- Leads a battery pack to its place as it is lowered by hand into a drawer, and holds its front end there.
- Datum: the middle of the seated pack, on the tray's floor.
- Pack: 254 mm wide, 370 mm long, 92 mm high, 13.5 kg. It should find its seat from 2 mm aside and 9 mm too far forward, then have about 0.5 mm of play.
- Tray: 2 mm sheet, 262 mm wide inside, with 2 mm bend radii along the sides and a front wall 232 mm ahead of the datum. The floor may be drilled.
- The pack's rear has a plug 70 mm wide that stands out 22 mm, its underside 33 mm up. A reversed pack must keep the drawer from shutting; the shut drawer has 4 mm of room above the pack.
- Closing the drawer pushes the pack into its socket with up to 100 N.
- 100 a year.

Sloped faces on three sides would be slow to mill from solid, and 100 a year do not pay for a mould. The guide is printed from PA12 powder in one piece.

It is a 12 mm end wall with a 15 mm arm round each front corner of the pack. The lower 25 mm fits the pack with 0.5 mm of play. Over the upper 20 mm the faces lean back, 2 mm at the sides and 9 mm at the end, and so catch a pack set down out of place.

The wall is 45 mm high. A reversed pack's plug, whose underside should be at 33 mm, lands on it and holds that end 12 mm too high. With only 4 mm of room above, the drawer cannot shut.

The arms are 3.2 mm thick, all that the tray leaves beside the pack. Chamfers of 2 mm clear the tray's bends. Two 2.3 mm holes, 14 mm deep, take thread-forming screws from below.

CAD program (build123d, mm):

```python
"""Front battery guide. Leads the pack to its seat from 2.5 aside and 9.5 ahead. A pack the wrong way round stands on it by its plug, and the drawer won't shut."""

from build123d import *

SKIN = 2
PACK = (254, 370, 92)
PACK_PLAY, PACK_GUIDE, PACK_GUIDE_ARM, PACK_GUIDE_SCREW = 0.5, (12, 45), 15, 70
TRAY_W = 266
SIDES = (-1, 1)
CUT = Mode.SUBTRACT


def pair(dx, dy, about=(0, 0)):
    return [(about[0] + s * dx, about[1] + s * dy) for s in SIDES]


def span(u0, u1, v0, v1, radius=0, mode=Mode.ADD):
    """A rectangle in the open sketch, by its edges."""
    with Locations(((u0 + u1) / 2, (v0 + v1) / 2)):
        if radius:
            RectangleRounded(abs(u1 - u0), abs(v1 - v0), radius, mode=mode)
        else:
            Rectangle(abs(u1 - u0), abs(v1 - v0), mode=mode)


def drill(plane, d, spots, depth):
    """Round holes in the open part, from a plane against its normal."""
    with BuildSketch(plane) as holes:
        with Locations(*spots):
            Circle(d / 2)
    extrude(holes.sketch, amount=-depth, mode=CUT)


def block(x0, x1, y0, y1, z0, z1, mode=Mode.ADD):
    with Locations(((x0 + x1) / 2, (y0 + y1) / 2, (z0 + z1) / 2)):
        Box(abs(x1 - x0), abs(y1 - y0), abs(z1 - z0), mode=mode)


PACK_GUIDE_HOLES = pair(PACK_GUIDE_SCREW, 0, (0, PACK[1] / 2 + PACK_PLAY + PACK_GUIDE[0] / 2))

with BuildPart() as part:
    (thick, high), side, end = PACK_GUIDE, PACK[0] / 2 + PACK_PLAY, PACK[1] / 2 + PACK_PLAY
    half, near = TRAY_W / 2 - SKIN - 0.3, end - PACK_GUIDE_ARM
    block(-half, half, near, end + thick, 0, high)
    chamfer(part.edges().filter_by(Axis.Y).group_by(Axis.Z)[0], SKIN)
    block(-side, side, 0, end, 0, high, CUT)
    with BuildSketch(Plane.XY.offset(high - 20)):
        span(-side, side, 0, end)
    with BuildSketch(Plane.XY.offset(high)):
        span(1.2 - half, half - 1.2, 0, end + thick - 3)
    loft(mode=CUT)
    drill(Plane.XY.offset(14), 2.3, PACK_GUIDE_HOLES, 14)  # for thread-forming screws

result = part.part
```
